Design the upper half of a drone's folding arm. Datum: fold axis, x outward, z up, mm.

- **Elbow:** it turns 120° on a fixed post, which tapers from ø4.38 at the top to ø4.1 at the foot, between faces at z = 2.85 and −5.35. The upper face is only ø5.4; round it, out to ø10.8, there is free room up to z = 4.5. There, a fixed shoulder on the line through (0.75, 0) at 55° to x stops the open arm. Fixed edges also stop the neck's flanks, 5.2 mm from its middle, at both ends of the turn. A spring nose, radius 1.0, presses inward with 9 to 15 N at 120° from the open arm's x; its tip comes to rest 4.7 mm from the axis. It must hold both end positions and push the arm onto its stop.
- **Motor:** ø8 × 16, shaft down, front face at x = 22.65, z = −1.9. Two ø0.8 leads run from its top to the elbow.
- **Rotor:** x = 34.5, bushes ø3 × 2.5, flanges seated at z = −1.5 and 19. Gears need 11.85 ±0.07 between axes.
- **Cover:** meets at z = −1.5; 1.4 × 5 screws at (22.3, ±7.1), heads seated at z = −3.4 on 0.9 mm of cover.

The propeller passes above z = 23. Worst load: 10 N upward at the rotor. One part for both hands; 800,000 yearly.

Ten newtons at 34.5 mm put 345 N·mm into the elbow. The neck is therefore 10.4 mm wide with 1.2 mm side walls, and solid round the post above z = −2.2. Below that, the leads pass round a ø5.9 eye.

It is moulded in ABS. The motor's bore and the lower bush seat both open downward, so one core forms them and holds the gear centres. Three crush ribs grip the motor in a ø10.4 tower, which also has a channel for the leads. The shaft's ø5.4 tower has three webs: one towards the motor and two onto the deck.

On top of the knuckle, a 1.5 mm lug ends on the lines through (0.75, 0) at 55° to each side of the arm's axis, and one end meets the shoulder. The detent notches lie at about ±118°, not 120°. The nose then rests 0.2 mm up a flank and keeps pushing the open arm onto its stop. Lug and notches are symmetrical, so one tool serves both hands.

CAD program (CadQuery, mm):

```python
"""Outer arm top."""

from math import asin, atan2, cos, degrees, hypot, pi, radians, sin, tan
import cadquery as cq

WALL, STOUT_WALL = 0.9, 1.0
DRAFT = 2.0                 # outer walls
RIB_DRAFT = 0.6             # ribs, bosses and cores
RIB = 0.9
CORNER_R, ROOT_R = 0.5, 0.3     # inside corners between walls, and feet of the towers and their webs
PLAY = 0.15                 # between moulded faces that move
PILOT_D, PILOT_DEPTH = 1.1, 5.7        # the depth counts from under the head
BOSS_D = 3.0
OUTER_L = 34.5                          # elbow to rotor
ELBOW_FOLD = 120.0                      # from open to folded
ARM_BEVEL = 0.8
ELBOW_POST_D = 4.1
ELBOW_DRAFT = 1.0
STOP_ANGLE, STOP_APEX = 55.0, (0.75, 0)     # line of the fixed shoulder's face, on which the lug stops
DIMPLE_D = 1.0
DIMPLE_DEPTH = 0.25
NECK_R, NECK_TOP, NECK_BOTTOM, NECK_WALL = 5.2, 2.7, -5.2, 1.2
KNUCKLE_X, KNUCKLE_Z, EYE_D = 3.2, -2.2, 5.9        # the neck is solid round the post, and the leads wrap the eye beneath
LUG_INNER_R, LUG_H, LUG_LEAD_IN = 3.0, 1.5, 0.3     # stop lug on top of the knuckle
CHEEK_END = 0.4                         # the side walls end here under the knuckle, and 1 mm further out at their lower edge
POD_X, POD_HALF, POD_R = 17.0, 8.5, 13.7
POD_TOP = 5.5
POD_SEAM = -1.5
COVE_X, COVE_Y, COVE_R, COVE_DEPTH, COVE_SLOPE = 35.2, 6.4, 4.2, 1.0, 25.0      # open to the rim on both flanks
POD_SCREWS, POD_SEAT_Z = [(22.3, 7.1), (22.3, -7.1)], -3.4
MOTOR_D = 8.0
MOTOR_L = 16.0
MOTOR_Z = -1.9
MOTOR_TOWER_D, MOTOR_TOWER_TOP = 10.4, 16.0
LEAD_X = 17.9
TOWER_D, TOWER_TOP = 5.4, 19.0
BUSH_D = 3.0
BUSH_L = 2.5
LEAF_T = 0.4
LEAF_BEND_R = 0.6
NOSE_R = LEAF_BEND_R + LEAF_T
NOSE_SINK = 0.5
NOTCH_SLOPE = 30.0                      # flatter than the nose's flanks, so the leaf rides out of a notch either way and never wedges
PAST_CENTRE = 0.2                       # the nose rests this far up that slope, and so keeps the open arm on its stop
NOTCH_DEPTH = NOSE_SINK + PAST_CENTRE * tan(radians(NOTCH_SLOPE))
NOSE_AT = 180 - ELBOW_FOLD / 2          # seen from the elbow; two notches then serve both hands
MODULE = 0.3
PINION_TEETH = 11
WHEEL_TEETH = 68
MOTOR_X = OUTER_L - MODULE * (PINION_TEETH + WHEEL_TEETH) / 2
ELBOW = [(0, 0)]
MOTOR_AT = [(MOTOR_X, 0)]
ROTOR = [(OUTER_L, 0)]


def lean(height, angle=DRAFT):
    return abs(height) * tan(radians(angle))


def polar(r, angle, x=0.0, y=0.0):
    return x + r * cos(radians(angle)), y + r * sin(radians(angle))


def oblong(x0, x1, y0, y1, r=0.0):
    (x0, x1), (y0, y1) = sorted((x0, x1)), sorted((y0, y1))
    return [(x0, y0, r), (x1, y0, r), (x1, y1, r), (x0, y1, r)]


def sketch(corners, z=0.0, inset=0.0):
    """A wire at height z through corners (x, y, radius), drawn in by inset."""
    if sum(a[0] * b[1] - a[1] * b[0] for a, b in zip(corners, [*corners[1:], corners[0]])) < 0:
        corners = corners[::-1]
    points, bends, edges = [cq.Vector(x, y, z) for x, y, _ in corners], [], []
    for k, (point, (_, _, r)) in enumerate(zip(points, corners)):
        a, b = (point - points[k - 1]).normalized(), (points[(k + 1) % len(points)] - point).normalized()
        turn = atan2(a.cross(b).z, a.dot(b))
        point = point + cq.Vector(-a.y - b.y, a.x + b.x, 0) * (inset / (1 + a.dot(b)))
        r = r and max(r - inset if turn > 0 else r + inset, 0.2)
        run = r * tan(abs(turn) / 2)
        bends.append((point - a * run, point + (b - a).normalized() * (r / cos(turn / 2) - r), point + b * run))
    for (start, middle, end), following in zip(bends, [*bends[1:], bends[0]]):
        if (end - start).Length > 1e-6:
            edges.append(cq.Edge.makeThreePointArc(start, middle, end))
        if (following[0] - end).Length > 1e-6:
            edges.append(cq.Edge.makeLine(end, following[0]))
    return cq.Wire.assembleEdges(edges)


def lofted(wires):
    return cq.Workplane(obj=cq.Solid.makeLoft(wires, True))


def stepped(corners, *levels):
    """One outline lofted through levels (z, inset): a drafted wall with its bevels."""
    return lofted([sketch(corners, z, inset) for z, inset in levels])


def pad(corners, z0, z1, draft=RIB_DRAFT, inset=0.0):
    """An outline drawn from z0 to z1, narrowing toward z1."""
    return stepped(corners, (z0, inset), (z1, inset + lean(z1 - z0, draft)))


def rib(corners, root, tip):
    """A drafted rib that has its outline's size at the tip."""
    return pad(corners, root, tip, inset=-lean(tip - root, RIB_DRAFT))


def turned(profile, at=((0, 0),)):
    """A profile of (radius, z) revolved about an upright axis, at each of the places (x, y)."""
    body = cq.Workplane("XZ").polyline(profile).close().revolve(360, (0, 0, 0), (0, 1, 0))
    return body.newObject([body.val().moved(cq.Location((x, y, 0))) for x, y in at])


def boss(at, d, root, tip, draft=RIB_DRAFT):
    """Round bosses, or cores of holes, of diameter d at their tips."""
    return turned([(0, root), (d / 2 + lean(tip - root, draft), root), (d / 2, tip), (0, tip)], at)


def corners_of(room, hollow=False):
    """The edges at which a room's faces turn outward by over 30 degrees: the inside corners of the piece round it. With hollow, those at which they turn inward."""
    body = room.val()

    def turns(edge):
        middle = edge.positionAt(0.5)
        faces = edge.ancestors(body, "Face").Faces()
        if len(faces) < 2:
            return False
        a, b = [face.normalAt(middle) for face in faces[:2]]
        # a step out of one face and back behind the other stays in the body only at an inward turn
        return a.getAngle(b) > radians(30) and body.isInside(middle + (a - b) * 0.01) == hollow

    return room.edges().filter(turns)


def pod_plan():
    """Straight flanks from the neck, tangent to the round over the large gear."""
    flank = asin(POD_R / hypot(OUTER_L - POD_X, POD_HALF)) - atan2(POD_HALF, OUTER_L - POD_X)
    corner = POD_R * tan(pi / 4 + flank / 2)
    return [(POD_X, -POD_HALF, 0), (OUTER_L + POD_R, -corner, POD_R), (OUTER_L + POD_R, corner, POD_R), (POD_X, POD_HALF, 0)]


def neck_plan(end):
    return [(-NECK_R, -NECK_R, NECK_R), (end, -NECK_R, 0), (end, NECK_R, 0), (-NECK_R, NECK_R, NECK_R)]


def neck_room():
    return oblong(KNUCKLE_X, POD_X + 2, NECK_WALL - NECK_R, NECK_R - NECK_WALL)


def pod_skin():
    """The pod's solid body from its seam to its deck."""
    flank = lean(POD_TOP - POD_SEAM)
    return stepped(pod_plan(), (POD_SEAM, 0), (POD_TOP - ARM_BEVEL, flank), (POD_TOP, flank + ARM_BEVEL))


def lead_channel(r=0.0):
    return oblong(LEAD_X - 0.6, MOTOR_X - MOTOR_D / 2 + 1.3, -0.95, 0.95, r)


def lead_groove():
    """Under the knuckle the leads pass between eye and side wall, on the outside of the fold, and leave toward the body."""
    inside = NECK_R - NECK_WALL
    groove = pad(oblong(-7, KNUCKLE_X + 1, -inside, inside), NECK_BOTTOM, KNUCKLE_Z)
    return groove.union(lofted([sketch(oblong(-7, x, -7, 7), z) for x, z in ((CHEEK_END + 1, NECK_BOTTOM), (CHEEK_END, KNUCKLE_Z))]))


def coves(wall=0.0):
    """The two coves in the pod's deck; with wall, what carries them."""
    floor, top = POD_TOP - COVE_DEPTH - wall, POD_TOP + 0.5
    left, right = [
        stepped(oblong(COVE_X - COVE_R, COVE_X + COVE_R, side * COVE_Y, side * 2 * POD_R, COVE_R - 0.1),
                (floor, -0.65 * wall), (top, -0.65 * wall - lean(top - floor, COVE_SLOPE)))
        for side in (1, -1)
    ]
    return left.union(right)


def notch(angle):
    """The outline of a detent notch in the knuckle."""
    apex = polar(NECK_R - NOTCH_DEPTH - NOSE_R * (1 / cos(radians(NOTCH_SLOPE)) - 1), angle)
    return [(*apex, NOSE_R - 0.2), (*polar(2.4, angle - 90 + NOTCH_SLOPE, *apex), 0), (*polar(2.4, angle + 90 - NOTCH_SLOPE, *apex), 0)]


def stop_lug():
    """An arc round the post, on top of the knuckle. Its ends are alike, so it serves both hands."""
    top, taper = NECK_TOP + LUG_H, lean(LUG_H)
    sector = [(*STOP_APEX, 0), *[(*polar(2 * NECK_R, hand * STOP_ANGLE, *STOP_APEX), 0) for hand in (-1, 1)]]
    ring = turned([(LUG_INNER_R, NECK_TOP), (NECK_R, NECK_TOP), (NECK_R - taper, top), (LUG_INNER_R + taper, top)])
    return ring.intersect(stepped(sector, (NECK_TOP, 0), (top - LUG_LEAD_IN, lean(LUG_H - LUG_LEAD_IN, RIB_DRAFT)), (top, LUG_LEAD_IN)))


def gusset(profile, angle):
    """A drafted web on the pod, through the rotor's axis: profile is (distance from the axis, z)."""
    flanks = [cq.Wire.makePolygon([cq.Vector(r, s * (RIB / 2 + lean(TOWER_TOP - z, RIB_DRAFT)), z) for r, z in profile], close=True) for s in (1, -1)]
    return lofted(flanks).rotate((0, 0, 0), (0, 0, 1), angle).translate((OUTER_L, 0, 0))


motor_top, deck, r = MOTOR_Z + MOTOR_L, POD_TOP - 0.5, MOTOR_TOWER_D / 2
motor_tower = [(0, POD_SEAM), (r - 0.1, POD_SEAM), (r, deck), (r - 0.12, MOTOR_TOWER_TOP - 0.8), (r - 0.9, MOTOR_TOWER_TOP), (0, MOTOR_TOWER_TOP)]
shaft_tower = [(0, POD_SEAM), (TOWER_D / 2 - 0.1, POD_SEAM), (TOWER_D / 2, deck), (TOWER_D / 2 - 0.2, TOWER_TOP), (0, TOWER_TOP)]

arm = (
    pod_skin()
    .union(stepped(neck_plan(POD_X), (NECK_BOTTOM, 0), (NECK_TOP - 0.6, 0.08), (NECK_TOP, 0.68)))
    .cut(coves())
    .union(turned(motor_tower, MOTOR_AT))
    .union(turned(shaft_tower, ROTOR))
)

# The motor tower's ribs and the shaft tower's webs, rounded into the deck and into the towers
arm = arm.union(boss([(MOTOR_X, side * r) for side in (1, -1)], 2.4, deck, MOTOR_TOWER_TOP - 4))
arm = arm.union(gusset([(2, deck), (8, deck), (8, MOTOR_TOWER_TOP - 2.5), (2, MOTOR_TOWER_TOP - 1)], 180))
for angle in (35, -35):
    arm = arm.union(gusset([(2, deck), (10.5, deck), (10.3, POD_TOP + 0.4), (2, MOTOR_TOWER_TOP - 1)], angle))
arm = (
    corners_of(arm, hollow=True)
    .filter(lambda edge: edge.positionAt(0.5).x > MOTOR_X - 2)
    .filter(lambda edge: abs(edge.positionAt(0.5).z - POD_TOP) < 0.01 or edge.BoundingBox().zlen > 4)
    .fillet(ROOT_R)
)
toe, blend_z = r + ROOT_R - 0.03, POD_TOP + ROOT_R - 0.01
arm = arm.union(        # the same blend toward the neck, where it runs out on the deck's bevel
    cq.Workplane("YZ", origin=(MOTOR_X, 0, 0))
    .moveTo(r - 0.5, POD_TOP - 1)
    .lineTo(toe, POD_TOP - 1)
    .lineTo(toe, blend_z - ROOT_R)
    .threePointArc(polar(ROOT_R, 225, toe, blend_z), (toe - ROOT_R, blend_z))
    .lineTo(r - 0.5, blend_z)
    .close()
    .revolve(180, (0, 0, 0), (0, 1, 0))
)

room = (
    stepped(pod_plan(), (POD_SEAM, WALL), (POD_TOP - WALL, WALL + lean(POD_TOP - POD_SEAM)))
    .cut(coves(WALL))
    .cut(turned(motor_tower, MOTOR_AT))
    .cut(turned(shaft_tower, ROTOR))
)
room = corners_of(room).filter(lambda edge: abs(edge.positionAt(0.5).z - POD_SEAM) > 0.01).fillet(CORNER_R)
arm = arm.cut(room)

# The neck's side walls run on into the motor tower
arm = arm.union(lofted([
    sketch(oblong(POD_X - 0.5, POD_X + x, -NECK_R + y, NECK_R - y), z)
    for x, y, z in ((1, 0.2, NECK_BOTTOM), (3.3, 0.15, POD_SEAM), (3.9, 0.05, deck))
]))
arm = arm.cut(
    pad(neck_room(), NECK_BOTTOM, NECK_TOP - STOUT_WALL)
    .edges("not(<Z)")
    .fillet(CORNER_R)
    .cut(turned(motor_tower, MOTOR_AT))
)
arm = arm.cut(pad(oblong(POD_X, POD_X + 5, NECK_WALL - NECK_R, NECK_R - NECK_WALL), NECK_BOTTOM, POD_SEAM))

# The motor tower's lead channel
arm = arm.union(stepped(lead_channel(0.3), (NECK_TOP - 0.5, -WALL - 0.25), (MOTOR_TOWER_TOP - 1.6, -WALL)))
# A small dish in the tower's top
arm = arm.cut(boss(MOTOR_AT, DIMPLE_D / 2, MOTOR_TOWER_TOP + 0.2, MOTOR_TOWER_TOP - DIMPLE_DEPTH, 45))

for x, y in POD_SCREWS:     # screw posts, tied to the motor tower
    arm = arm.union(rib([(*polar(BOSS_D / 2 + 0.1, angle, x, y), 0) for angle in range(0, 360, 60)], POD_TOP - 0.7, POD_SEAT_Z + WALL))
    arm = arm.union(rib(oblong(x - 1, x + 1, y * 0.6, y), POD_TOP - 0.7, POD_SEAM))
arm = arm.cut(boss(POD_SCREWS, PILOT_D, POD_SEAT_Z, POD_SEAT_Z + PILOT_DEPTH, 0))

bore = MOTOR_D / 2 - 0.02    # push fit for the 8 mm can: a short seat at the top, and three crush ribs down the drafted bore
arm = arm.cut(turned([
    (0, POD_SEAM), (bore + 0.2, POD_SEAM), (bore + 0.07, motor_top - 2.8), (bore + 0.015, motor_top - 2.5), (bore - 0.015, motor_top), (bore - 0.85, motor_top),
    (bore - 0.9, MOTOR_TOWER_TOP - STOUT_WALL), (0, MOTOR_TOWER_TOP - STOUT_WALL),
], MOTOR_AT))
land = [(bore + 0.4, POD_SEAM + 0.1), (bore - 0.025, POD_SEAM + 1), (bore - 0.025, motor_top - 1), (bore + 0.4, motor_top - 1)]
crush_rib = cq.Workplane("XZ").polyline(land).close().extrude(0.25, both=True)
for angle in (0, 120, 240):
    arm = arm.union(crush_rib.rotate((0, 0, 0), (0, 0, 1), angle).translate((MOTOR_X, 0, 0)))

arm = arm.cut(rib(lead_channel(), POD_SEAM - 0.5, MOTOR_TOWER_TOP + 0.5))
arm = arm.cut(pad(oblong(POD_X - 1, MOTOR_X - 3, -1.3, 1.3), POD_SEAM - 0.5, NECK_TOP - STOUT_WALL, DRAFT))
for side in (1, -1):
    arm = arm.cut(rib(oblong(MOTOR_X - 1, MOTOR_X + 1, side * (bore - 1.3), side * (r + 1)), MOTOR_TOWER_TOP + 0.5, motor_top - 0.3))

seat, lower, upper = BUSH_D / 2 - 0.02, POD_SEAM + BUSH_L + 0.1, TOWER_TOP - BUSH_L - 0.1
arm = arm.cut(turned([
    (0, POD_SEAM), (seat + 0.3, POD_SEAM), (seat, POD_SEAM + 0.3), (seat, lower), (seat - 0.12, lower), (seat - 0.21, (lower + upper) / 2),
    (seat - 0.12, upper), (seat, upper), (seat, TOWER_TOP - 0.3), (seat + 0.3, TOWER_TOP), (0, TOWER_TOP),
], ROTOR))

# Elbow: the stop lug, the way for the leads, the eye, and the detent notches
arm = (
    arm.union(stop_lug())
    .cut(lead_groove())
    .union(boss(ELBOW, EYE_D, KNUCKLE_Z, NECK_BOTTOM))
    .cut(boss(ELBOW, ELBOW_POST_D + PLAY, NECK_TOP, NECK_BOTTOM, ELBOW_DRAFT))
)
for hand in (1, -1):
    arm = arm.cut(rib(notch(hand * (NOSE_AT - degrees(PAST_CENTRE / (NECK_R - NOSE_SINK + NOSE_R)))), NECK_TOP, KNUCKLE_Z))

result = arm
```
